- Holds a cooling fan inside a sheet-metal shroud behind a motor, and stops the air from slipping back round the fan.
- Datum: the fan's mounting face and axis. The motor lies ahead.
- Shroud: 199 mm square inside, with 45° corner faces 242.4 mm apart and about 40 mm wide. Each corner face has two rivet holes for 3.2 mm blind rivets, 20 mm apart across the face, 34 mm ahead of the datum. They are set from outside.
- Fan: 150 mm in diameter, 55 mm long, hanging ahead of the datum; air duct 140 mm. Two M4 screws on a 162 mm circle, on one diagonal, also hold a wire guard behind.
- Fan and guard weigh 1.15 kg and run all day in a printing hall.
- No press tool. 3,000 a year.

Without a press tool, this is one laser-cut blank of 1.5 mm DC01 with four straight bends, powder-coated.

The plate is 198.4 mm square, which leaves 0.3 mm to the shroud on each side: enough for the plate's edges to slide in, and a narrow leak. Its corners are cut at 45°, and from each a tab 34 mm wide folds forward to lie flat on the shroud's corner face. Beside each tab the cut edge stands 3.3 mm off that face. These eight openings of about 14 mm² and the slits along the sides leak through some 270 mm², under 2% of the duct.

The tabs measure 241.8 mm across, which leaves 0.3 mm to the shroud on each side. At the shroud's own 242.4 mm they would not slide in, since the powder on both parts takes about 0.15 mm on each side. The rivets draw each tab across the 0.15 mm that remains, onto its face.

The tabs are 42 mm long, so the rivets at 34 mm keep 8 mm to the edge. They share the space beside the fan's ring and add no length. Eight rivets carry 11 N of weight, so vibration sets their number, not strength.

The air hole matches the fan's 140 mm duct and puts no edge in the stream. Two 4.5 mm holes on the diagonal take the fan's screws, where the square plate has most metal outside the duct.

The part in CadQuery (millimetres):

```python
"""Bulkhead."""

import math
import cadquery as cq

CLEAR = {3: 3.4, 4: 4.5, 5: 5.5, 8: 9, 12: 14}
SHEET_T, BEND_R = 1.5, 1.5
SHROUD_W, SHROUD_FLAT = 202, 145
RIVET_HOLE = 3.3
RIVET_Z = 223
RIVET_PITCH = 20
BULKHEAD_Z, AIR_D = 257, 140
TAB_W, TAB_L = 34, 42
BULKHEAD_PLAY = 0.3  # from each tab to the shroud; both coats of powder take half of it
CORNER_R = (SHROUD_W + SHROUD_FLAT) / 2 / math.sqrt(2)  # axis to the outside of a chamfer
FAN_CIRCLE = 162
FAN_ANGLE = 135
FAN_SCREW = 4

TAB_OUT = CORNER_R - SHEET_T - BULKHEAD_PLAY  # the rivets draw the tabs onto the inside of the chamfers
TAB_ROOT = TAB_OUT - SHEET_T - BEND_R


def bulkhead_face():
    width = SHROUD_W - 2 * SHEET_T - 0.6
    corners = (
        cq.Workplane("XY")
        .rect(2 * TAB_ROOT, 2 * TAB_ROOT)
        .extrude(SHEET_T)
        .rotate((0, 0, 0), (0, 0, 1), 45)
    )
    return (
        cq.Workplane("XY")
        .rect(width, width)
        .extrude(SHEET_T)
        .intersect(corners)
        .faces(">Z")
        .workplane(origin=(0, 0, 0))
        .circle(AIR_D / 2)
        .polarArray(FAN_CIRCLE / 2, FAN_ANGLE, 360, 2)
        .circle(CLEAR[FAN_SCREW] / 2)
        .cutThruAll()
    )


rivets = (
    cq.Workplane("YZ", origin=(CORNER_R, 0, RIVET_Z - BULKHEAD_Z))
    .pushPoints([(way * RIVET_PITCH / 2, 0) for way in (1, -1)])
    .circle(RIVET_HOLE / 2)
    .extrude(3 * SHEET_T, both=True)
)
tab = (
    cq.Workplane("XZ")
    .moveTo(TAB_ROOT - 1, 0)
    .lineTo(TAB_ROOT, 0)
    .tangentArcPoint((TAB_OUT - SHEET_T, -BEND_R), relative=False)
    .lineTo(TAB_OUT - SHEET_T, -TAB_L)
    .lineTo(TAB_OUT, -TAB_L)
    .lineTo(TAB_OUT, -BEND_R)
    .tangentArcPoint((TAB_ROOT, SHEET_T), relative=False)
    .lineTo(TAB_ROOT - 1, SHEET_T)
    .close()
    .extrude(TAB_W / 2, both=True)
    .cut(rivets)
)

bulkhead = bulkhead_face()
for angle in (45, 135, 225, 315):
    bulkhead = bulkhead.union(tab.rotate((0, 0, 0), (0, 0, 1), angle))

result = bulkhead
```
